This shell is the outer wall of a pancake press's base, between the lower plate and bottom cover. We need 60,000 a year. Datum: press centre on the bench, y rearward, z up, in mm.

- Plate: 285×160, R60, underside z 50.5, 190 °C; four 3 mm pegs, 4 long, at (±120.5, ±58).
- Cover: top at z 27, but z 5.5 forward of y -58. Its drain mouth, 24.4×8.4, is at (0, -81.3), z 38.
- Latch tongue: 20 wide, y -85 to -82.6, tip z 43, swinging 6 forward. Its 17 wide hook reaches y -80.5, top z 46.4, and must catch after rising 0.8.
- Front panel, centred at z 20.75: film 69×34.5×0.5 over bezel 60×31×1.2, with a 4 wide gate stub on top and parts 58×28 behind. The board lies 9.5 behind the face, with 2.2 mm screws at x ±34.5.
- Rear: a 7 mm wire guard at x 20, z 44.9, and warm air leaving, both under the shelf that joins the plate to its hinge. The shelf reaches y 84.5 over x ±49, underside z 50.5.

Batter will drip on it.

Heat decides the material: phenolic, which doesn't melt, compression-moulded with 3 mm walls and 3° of draft, then sprayed. The plate rests on six 2.6 mm pads, 1 mm above the shell, so little heat crosses. Its edge laps 4 mm over the opening, and a 0.5 mm dam keeps drips out. The pegs centre the shell in that opening.

The tongue enters a pocket whose ledge has its underside at z 47.2, 0.8 mm above the hook. That undercut is moulded from below through a slot, which also drains the pocket through a spout into the cover's pipe.

The panel recesses need one slide in the mould, with 1 mm of relief round the bezel's gate stub. The board's ribs get blind 1.8 mm pilots, 6 mm deep, drilled from inside. Ribs meet the cover, and nine 4 mm notches at the rear let air out beside the one for the wire guard.

CAD program (FreeCAD, mm):

```python
"""Base shell."""

import math
import FreeCAD as App
import Part
from FreeCAD import Vector

PLATE_L, PLATE_W, PLATE_R = 285, 160, 60
SPLIT = 55  # the two plates meet here
PLATE_WALL = 2.5
LIP_H = 2
LEDGE_Z, UPPER_BACK = SPLIT - LIP_H - PLATE_WALL, SPLIT + LIP_H + PLATE_WALL
GUARD_X = 20
GUARD_D = 7
GUARD_H = 5.65
GUARD_Z = (LEDGE_Z - GUARD_H, UPPER_BACK + GUARD_H)
WALL = 3
DRAFT = 3
BASE_PLAN, LEDGE_PLAN = (147.5, -104, 86.5, 80, 66), (144, -92.5, 83, 68, 63)
BASE_Z, SKIRT_Z, APRON_Y = 2, 24.5, (-58, -44)
AIR_GAP = 1
PAD_D = 2.6
LAP = 4
DAM_W = 1.3
SHELL_TOP = LEDGE_Z - AIR_GAP
POCKET_W, POCKET_Z, CATCH_Y, CATCH_Z, NICHE_W, NICHE_Z = 24, 41, -82.4, 47.2, 15, 43
DRAIN_Y = -81.3
SLOT_W = 20
SPOUT = (23, 7)
SPOUT_Z = 35.5
RIB_X, RIB_T, RIB_L, FRONT_RIB_L = 55, 2.5, 8.4, 11
OUTLETS, OUTLET_W, OUTLET_Z = (-44, -36, -28, -20, -12, -4, 4, 36, 44), 4, 40  # air leaves under the hinge
PANEL_Z = 20.75
FASCIA_L, FASCIA_H, FILM = 69, 34.5, 0.5
BEZEL_L = 60
BEZEL_H = 31
BEZEL_T = 1.2
PANEL_R = 1.5
CONTROL_DEPTH = 9.5
CONTROL_SCREW_X = 34.5
CONTROL_SCREWS = (-CONTROL_SCREW_X, CONTROL_SCREW_X)
CONTROL_RIB, PILOT_DEPTH = (10, 35), 6  # each screw has a blind pilot, two diameters from its rib's edges
GATE_W, GATE_ROOM = 4, 1  # the shell is relieved round the stub of the bezel's gate, under the fascia
SMALL_PILOT = 1.8
COVER_T = 2.5
FLOOR_Z = 3
FLOOR_TOP = FLOOR_Z + COVER_T
HOOK = 2.1


def tan(degrees):
    return math.tan(math.radians(degrees))


PANEL = App.Placement(
    Vector(0, BASE_PLAN[1] + (PANEL_Z - BASE_Z) * tan(DRAFT), PANEL_Z),
    App.Rotation(Vector(1, 0, 0), 90 - DRAFT),
)
PLATE_PLAN = (PLATE_L / 2, -PLATE_W / 2, PLATE_W / 2, PLATE_R, PLATE_R)


def plan(half, front, rear, r_front, r_rear, inset=0, z=0):
    """A rounded oblong whose front and rear corners differ."""
    x = half - r_front
    x_rear = half - r_rear
    y, y_rear = front + r_front, rear - r_rear
    corners = [
        (x, y, r_front, 270),
        (x_rear, y_rear, r_rear, 0),
        (-x_rear, y_rear, r_rear, 90),
        (-x, y, r_front, 180),
    ]
    arcs = [
        Part.makeCircle(r - inset, Vector(cx, cy, z), Vector(0, 0, 1), start, start + 90)
        for cx, cy, r, start in corners
    ]
    edges = []
    for arc, following in zip(arcs, arcs[1:] + arcs[:1]):
        edges.append(arc)
        edges.append(Part.makeLine(arc.valueAt(arc.LastParameter), following.valueAt(following.FirstParameter)))
    return Part.Wire(edges)


def drafted(outline, inset, z, height, taper):
    """A block on a plan, which narrows as it rises."""
    foot = plan(*outline, inset, z)
    top = plan(*outline, inset + height * tan(taper), z + height)
    faces = [Part.Face(foot), Part.Face(top)]
    for low, high in zip(foot.Edges, top.Edges):
        a, b = low.valueAt(low.FirstParameter), low.valueAt(low.LastParameter)
        d, c = high.valueAt(high.FirstParameter), high.valueAt(high.LastParameter)
        if isinstance(low.Curve, Part.Circle):
            faces.append(Part.makeLine(a, d).revolve(low.Curve.Center, Vector(0, 0, 1), 90))
        else:
            faces.append(Part.Face(Part.makePolygon([a, b, c, d, a])))
    return Part.makeSolid(Part.Shell(faces))


def oblong(length, width, r, z=0):
    x, y = length / 2, width / 2
    if r:
        return plan(x, -y, y, r, r, 0, z)
    return Part.makePolygon([Vector(-x, -y, z), Vector(x, -y, z), Vector(x, y, z), Vector(-x, y, z), Vector(-x, -y, z)])


def flared(origin, length, width, height, taper, r=0):
    """A block that widens as it rises from the origin; r is the radius of its corners at the foot."""
    grow = height * tan(taper)
    foot = oblong(length, width, r)
    top = oblong(length + 2 * grow, width + 2 * grow, r + grow if r else 0, height)
    block = Part.makeLoft([foot, top], True, True)
    block.translate(origin)
    return block


def prism(profile, along, corners=(), r=0):
    """An extruded polygon; corners are the indices of the points to round."""
    block = Part.Face(Part.makePolygon(profile + profile[:1])).extrude(along)
    if not corners:
        return block
    middles = [profile[i] + along * 0.5 for i in corners]
    edges = [e for e in block.Edges if any((e.CenterOfMass - m).Length < 0.001 for m in middles)]
    return block.makeFillet(r, edges)


def pads(inset):
    """Six places along a plate's edge."""
    x, y = PLATE_L / 2 - inset, PLATE_W / 2 - inset
    return [(-RIB_X, -y), (-RIB_X, y), (RIB_X, -y), (RIB_X, y), (-x, 0), (x, 0)]


def base_body(wall=0):
    """The base's outer form, or with a wall the room inside it."""
    body = drafted(BASE_PLAN, wall, BASE_Z, SHELL_TOP - BASE_Z - wall, DRAFT)
    # the 45 degree bevel, which runs out at the sides
    bevel = drafted(LEDGE_PLAN, 1.4 * wall - (SHELL_TOP - BASE_Z), BASE_Z, SHELL_TOP, 45)
    return body.common(bevel)


def under_skirt():
    """All that lies below the base shell's lower edge: the front apron drops lower than the skirt."""
    profile = [(-200, -60), (200, -60), (200, SKIRT_Z), (APRON_Y[1], SKIRT_Z), (APRON_Y[0], BASE_Z), (-200, BASE_Z)]
    return prism([Vector(-200, y, z) for y, z in profile], Vector(400, 0, 0), (3,), 12)


def panel_openings():
    """Recesses for fascia and bezel, and the window behind them, in the panel."""
    # room for the stub of the bezel's gate
    openings = flared(
        Vector(0, BEZEL_H / 2, -FILM - BEZEL_T),
        GATE_W + 2 * GATE_ROOM, 2 * GATE_ROOM, BEZEL_T, DRAFT + 1, 0.5,
    )
    for length, height, depth in ((FASCIA_L + 0.4, FASCIA_H + 0.4, FILM), (BEZEL_L + 0.4, BEZEL_H + 0.4, FILM + BEZEL_T), (BEZEL_L - 2, BEZEL_H - 2.6, WALL + 0.5)):
        openings = openings.fuse(flared(Vector(0, 0, -depth), length, height, depth + 3, DRAFT + 1, PANEL_R))
    openings.Placement = PANEL
    return openings


def rear_notches():
    """For the wire guard and for air, roofed by the shelf in front of the hinge."""
    notches = []
    y = PLATE_W / 2 - LAP - 1
    for x, z, width in ((GUARD_X, GUARD_Z[0], GUARD_D + 0.8), *((x, OUTLET_Z, OUTLET_W) for x in OUTLETS)):
        top = (width + 0.6) / 2
        foot = top - 16 * tan(1)
        low = z - width / 2
        profile = [Vector(x - foot, y, low), Vector(x + foot, y, low), Vector(x + top, y, low + 16), Vector(x - top, y, low + 16)]
        notches.append(prism(profile, Vector(0, 15, 0), (0, 1), width / 2 - 0.2))
    return notches


def catch_pocket():
    """The pocket that the tongue enters, in front of a rounded ledge."""
    profile = [
        (LEDGE_PLAN[1] + 0.6, POCKET_Z), (CATCH_Y - 0.3, POCKET_Z), (CATCH_Y, CATCH_Z), (CATCH_Y + 0.1, SHELL_TOP), (-PLATE_W / 2, SHELL_TOP), (-PLATE_W / 2, SHELL_TOP + 1),
        (LEDGE_PLAN[1] - 2, SHELL_TOP + 1), (LEDGE_PLAN[1] - 2, SHELL_TOP - 0.7), (LEDGE_PLAN[1] + 0.35, SHELL_TOP - 0.7),
    ]
    pocket = prism([Vector(-POCKET_W, y, z) for y, z in profile], Vector(2 * POCKET_W, 0, 0), (3,), 2)
    sides = flared(Vector(0, 0, POCKET_Z), POCKET_W - 0.4, 200, 12, 1)
    return pocket.common(sides)


def under_catch():
    """The hook's room under the ledge and the niche behind it, moulded through the slot that drains the pocket."""
    slot = flared(Vector(0, 0, SPOUT_Z), SLOT_W, 200, 15, -1)
    niche = flared(Vector(0, CATCH_Y + HOOK, SPOUT_Z), NICHE_W, 2, NICHE_Z - SPOUT_Z, -1)
    profile = [(CATCH_Y - 0.8, SPOUT_Z), (CATCH_Y + HOOK + 0.4, SPOUT_Z), (CATCH_Y + HOOK + 0.25, CATCH_Z), (CATCH_Y - 0.1, CATCH_Z)]
    hook_room = prism([Vector(-POCKET_W, y, z) for y, z in profile], Vector(2 * POCKET_W, 0, 0))
    return hook_room.common(slot).fuse(niche)


drilled = True

room = base_body(WALL).fuse(drafted(PLATE_PLAN, LAP, SHELL_TOP - WALL, WALL + AIR_GAP, 1))
room = room.cut(  # round the catch pocket
    flared(
        Vector(0, (LEDGE_PLAN[1] - PLATE_W / 2) / 2, POCKET_Z - 2),
        POCKET_W + 4, -LEDGE_PLAN[1] - PLATE_W / 2 + 4.8, SHELL_TOP - POCKET_Z + 2, 1,
    )
)
room = room.cut(  # its spout
    flared(Vector(0, DRAIN_Y, SPOUT_Z), *SPOUT, POCKET_Z - SPOUT_Z, 1, 1)
)
for side in (-1, 1):
    # ribs that the bottom cover bears on
    rear_rib = Vector(side * RIB_X, BASE_PLAN[2] - WALL, SKIRT_Z + COVER_T)
    side_rib = Vector(side * (BASE_PLAN[0] - WALL), 0, SKIRT_Z + COVER_T)
    front_rib = Vector(side * RIB_X, BASE_PLAN[1] + WALL, FLOOR_TOP)
    room = (
        room.cut(flared(rear_rib, RIB_T, RIB_L, SHELL_TOP - SKIRT_Z - COVER_T, 0.6))
        .cut(flared(side_rib, RIB_L, RIB_T, SHELL_TOP - SKIRT_Z - COVER_T, 0.6))
        .cut(flared(front_rib, RIB_T, FRONT_RIB_L, SHELL_TOP - FLOOR_TOP, 0.6))
    )
# ribs for the control board
rib_w, rib_h = CONTROL_RIB
rib_foot = rib_w / 2 - rib_h * tan(0.7)
for x in CONTROL_SCREWS:
    low, high = 12.5 - rib_h / 2, 12.5 + rib_h / 2
    rib = prism(
        [Vector(x - rib_foot, low, 0), Vector(x + rib_foot, low, 0), Vector(x + rib_w / 2, high, 0), Vector(x - rib_w / 2, high, 0)],
        Vector(0, 0, -CONTROL_DEPTH),
    )
    rib.Placement = PANEL
    room = room.cut(rib)

p = base_body()
p = p.makeFillet(1.2, [e for e in p.Edges if all(FLOOR_TOP < v.Z < SHELL_TOP - 0.1 for v in e.Vertexes)])
p = p.makeFillet(1, min(p.Faces, key=lambda f: f.CenterOfMass.z).Edges)
# dam, and the pads that the lower plate bears on
p = p.fuse(Part.Face(plan(*PLATE_PLAN, LAP - DAM_W, SHELL_TOP)).extrude(Vector(0, 0, AIR_GAP / 2)))
for x, y in pads(LAP - PAD_D / 2 - 0.2):
    p = p.fuse(Part.makeCone(PAD_D / 2 + AIR_GAP * tan(DRAFT), PAD_D / 2, AIR_GAP, Vector(x, y, SHELL_TOP)))
p = p.cut(room).cut(under_skirt()).cut(panel_openings())
if drilled:
    for x in CONTROL_SCREWS:
        pilot = Part.makeCylinder(SMALL_PILOT / 2, PILOT_DEPTH, Vector(x, 0, -CONTROL_DEPTH))
        pilot.Placement = PANEL
        p = p.cut(pilot)
p = p.cut(catch_pocket()).cut(under_catch())
for notch in rear_notches():
    p = p.cut(notch)

result = p.removeSplitter()
Part.show(result)
```
